- Needed: 30 a year, one per machine.
- Closes the long edge of a carrier's bed below its floor, and gives the drop side's hinges a face to sit on.
- Datum: x from the bed's centreline, y from the front end of this edge, z from the ground.
- The outer face lies at x = 800, from y = 0 to 1835. The floor's underside is at z = 700.
- Four cross bearers, 80 wide and 60 high, end at x = 796 under the floor, centred on y = 40, 655, 1270 and 1795.
- Three hinge leaves, 120 long, reach down to z = 675 at y = 155, 815 and 1475. The side weighs 27 kg.
- Folded down, the side rests on a rubber foot with an M8 stud at y = 630, z = 615.
- A moving track has its edge at x = 730 and its top at z = 574.
- Mud and water.

This is a long, lightly loaded cover: three hinges share 27 kg, about 90 N each. Sheet of 4 mm S355 is enough, and it fills exactly the gap between the bearers' ends and the outer face.

A flat strip 1835 mm long would have a limp lower edge. I fold its bottom inward by 40 mm, with an inside radius of 8, which stiffens the edge and leaves no sharp rim outside. The flange ends at x = 760, 30 mm clear of the track.

The sheet is 150 mm high, from the floor's underside down to z = 550, so it also hides the top of the track. It is laser-cut, folded once and welded to floor and bearers. One M8 thread takes the rubber foot.

CAD program (OpenSCAD, mm):

```openscad
// Far skirt. Drawn with x inward from its outer face, y up from the flange's underside (550 above the ground) and z along the edge from its front end.

$fn = 96;

// covers and panels, and their inside radius
SHEET = 4;
SHEET_BEND = 8;
FRAME_TOP = 640;
NOTCH_Y = 1605;
BED_REAR = 3440;
BEARER = [80, 60, 4];
FLOOR_Z = FRAME_TOP + BEARER[1];
SKIRT_Z = 550;
RIB = [80, 40, 3];
RIB_Y = [1605, 2215, 2825];
BUFFER_Y = RIB_Y[1] + RIB[1] / 2;
BUFFER_Z = 615;
FLANGE = 40;
eps = 0.01;

function arc(centre, r, from, to, steps = $fn / 4) =
    [for (i = [0 : steps])
        let (a = from + (to - from) * i / steps)
        centre + r * [cos(a), sin(a)]];

// The section of the folded sheet: upright web, then the flange inward.
module folded(t, r, height, width) {
    centre = [r + t, r + t];
    polygon(concat(
        [[0, height]],
        arc(centre, r + t, 180, 270),
        [[width, 0], [width, t]],
        arc(centre, r, 270, 180),
        [[t, height]]
    ));
}

module far_skirt() {
    difference() {
        linear_extrude(height = BED_REAR - NOTCH_Y)
            folded(SHEET, SHEET_BEND, FLOOR_Z - SKIRT_Z, FLANGE);
        translate([-eps, BUFFER_Z - SKIRT_Z, BUFFER_Y - NOTCH_Y])
            rotate([0, 90, 0])
                cylinder(d = 8, h = SHEET + 2 * eps);
    }
}

far_skirt();
```
